In a robot's gripper each finger is swung by a worm wheel between two links, one above and one below. This note is for that link; four a robot make 100 a year.

From the wheel's axis:
- a 10 mm pin at 0 and another at 150 mm, where the finger hangs;
- two 6 mm dowels through the wheel's hub, 19 mm to either side of the axis, in line with the finger's pin.

Measured from the jaw's middle plane, the hub's face is at 17.8 mm and a fixed bush flange at 24.05; the link needs 0.25 mm of play there. A parallel link's centre line comes as near as 33.6 mm.

The wheel gives 90 N m at the peak, shared by two links. The gripper may also carry 45 kg across the links' plane, shared by two jaws. Rain, grit and knocks.

The gap leaves 6 mm of thickness, so strength has to come from the alloy and the width. I take 7075-T6, hard anodised against grit, and cut it by laser as a plain slot shape 22 mm wide. That stays over 11 mm clear of the parallel link.

Each link gets 45 N m, or 300 N at the finger's pin. The worst section is at the outer dowel hole, 131 mm from that pin: 39 N m on 474 mm³ is 83 MPa. Across its plane, 110 N a link gives 150 MPa there. The alloy bears both.

The slot runs on 19 mm behind the axis, so that the second dowel has a full round end about it. The two dowels pass the torque as a couple, about 1.2 kN each, and the 10 mm pin need not grip the wheel. Their holes are reamed in a jig, so that both links of a pair stand alike.

The part in build123d (millimetres):

```python
"""Drive link. The wheel's axis is at x = y = 0 and the finger's pin at y = 150, both along z; z = 0 is the link's own face, on the upper link 17.8 above the jaw's middle plane."""

from build123d import *

LINK_L = 150
LINK_W = 22
LINK_T = 6
UP = (0, 0, 1)
DOWN = (0, 0, -1)
HANGING = (Align.CENTER, Align.CENTER, Align.MAX)


def grid(xs, ys, zs=(0,)):
    return [(x, y, z) for x in xs for y in ys for z in zs]


def both(v):
    return -v, v


def frame(origin, z_dir, x_dir=None):
    return Plane(origin=origin, x_dir=x_dir, z_dir=z_dir).location


def holes(points, d, depth, way=DOWN):
    """Plain holes from their mouths; here all are for pins and dowels, and none is tapped."""
    with Locations(*[frame(p, -Vector(way)) for p in points]):
        Cylinder(d / 2, depth, align=HANGING, mode=Mode.SUBTRACT)


JAW_DOWELS = grid((0,), both(19))
tail = JAW_DOWELS[1][1]

with BuildPart() as piece:
    with BuildSketch():
        with Locations((0, (LINK_L - tail) / 2)):
            SlotCenterToCenter(LINK_L + tail, LINK_W, rotation=90)
    extrude(amount=LINK_T)
    holes(grid((0,), (0, LINK_L)), 10, LINK_T, UP)
    if tail:
        holes(JAW_DOWELS, 6, LINK_T, UP)

result = piece.part
```
